- The craft has two hulls, one above the other, tied by a ladder frame. This is the ladder's long member; six a year.
- Datum: mid-length.
- At -239 and +239 mm a hull's steel band, 30 mm wide, grips it from both sides. With their shims in, the band's ears leave 20 mm between them. Two M6 bolts, 15 mm apart along the member, cross it level.
- At -239, 0 and +239 mm a 20 mm square post stands on it, with an M5 thread in the post's axis.
- Cable clips, trim weights, a 2 kg payload and a thruster arm fasten to it with M5 screws, at places found during trials.
- Lifting puts up to 700 N from a band into the post at the same station.
- Permanently in sea water. The frame has one zinc anode, a 25 mm disc in contact with the metal of the lower member at -159 mm, on a side that the band bolts cross. The upper member reaches it only through the posts and their fastenings.

Fittings whose places are found afloat call for a slot along every side. A 20 × 20 mm slotted profile in 6063 gives that straight from stock and fills the 20 mm between the band ears. It is sawn to 542 mm, which leaves 17 mm of bar beyond each band.

Pairs of 6.6 mm holes take the band bolts. The post screws cross between them through 5.5 mm holes.

A screw head on the slot's lips would bear on thin metal. A 10 mm pocket, 6.2 mm deep, lets it down to the solid core instead. There 700 N on the ring under the head gives an average of 700 / 47 = 15 MPa. The pocket's edge keeps 1.2 mm of metal to the band-bolt holes. Beyond a depth of 6.35 mm the core is narrower than the 9.5 mm screw head, so the pocket can go hardly any deeper.

The bar is anodised, with the anode's seat masked on the lower member and the pocket floors on both, so that the post screws join the upper member to the anode.

CAD program (CadQuery, mm):

```python
"""Rail. It lies along z, with the origin at mid-length. The band bolts run along x, and the posts stand on the -y side.

AFT, STARBOARD and the like only name the program's axes here, not the rail's place on the craft.
"""

import cadquery as cq

PROFILE, PROFILE_CORNER, CORE_D = 20, 1.5, 4.2
SLOT_MOUTH, SLOT_LIP, SLOT_W, SLOT_SIDE, SLOT_DEEP = 6.2, 1.8, 11, 3.4, 6
STATION_X = 220
STATION_PITCH = 478
RAIL_OVERHANG = 32
STATIONS = (STATION_X, STATION_X + STATION_PITCH)
MID_X = STATION_X + STATION_PITCH / 2
RAIL_LEN = STATION_PITCH + 2 * RAIL_OVERHANG
POST_POCKET_D, POST_POCKET_DEEP = 10, 6.2  # the screw heads bear on the core of the rail
POSTS_X = (STATIONS[0], MID_X, STATIONS[1])
BOLT_PITCH = 15
CLEARANCE = {2.5: 2.9, 3: 3.4, 4: 4.5, 5: 5.5, 6: 6.6}
AFT = cq.Workplane("YZ", origin=(PROFILE / 2, 0, 0))
STARBOARD = cq.Workplane("ZX", origin=(0, PROFILE / 2, 0))


def grid_of(along, across):
    return [(i * along / 2, k * across / 2) for i in (-1, 1) for k in (-1, 1)]


def profile_points():
    """The outline of the slotted profile, as (x, y)."""
    half = PROFILE / 2
    slot = [
        (half, SLOT_MOUTH / 2),
        (half - SLOT_LIP, SLOT_MOUTH / 2),
        (half - SLOT_LIP, SLOT_W / 2),
        (half - SLOT_SIDE, SLOT_W / 2),
        (half - SLOT_DEEP, SLOT_W / 2 - SLOT_DEEP + SLOT_SIDE),
    ]
    side = [(x, -y) for x, y in slot] + slot[::-1] + [(half, half)]
    return [(x * c - y * s, x * s + y * c) for c, s in ((1, 0), (0, 1), (-1, 0), (0, -1)) for x, y in side]


def profile(length):
    return (
        cq.Workplane("XY")
        .polyline(profile_points())
        .close()
        .circle(CORE_D / 2)
        .extrude(length / 2, both=True)
        .edges("|Z")
        .edges("(>X or <X) and (>Y or <Y)")
        .fillet(PROFILE_CORNER)
    )


RAIL_HOLES = [a + b for a, b in grid_of(STATION_PITCH, BOLT_PITCH)]
RAIL_POST_HOLES = [x - MID_X for x in POSTS_X]

rail = (
    profile(RAIL_LEN)
    .copyWorkplane(AFT)
    .pushPoints([(0, z) for z in RAIL_HOLES])
    .hole(CLEARANCE[6], PROFILE)
    .copyWorkplane(STARBOARD)
    .pushPoints([(z, 0) for z in RAIL_POST_HOLES])
    .cboreHole(CLEARANCE[5], POST_POCKET_D, POST_POCKET_DEEP, PROFILE)
)

result = rail
```
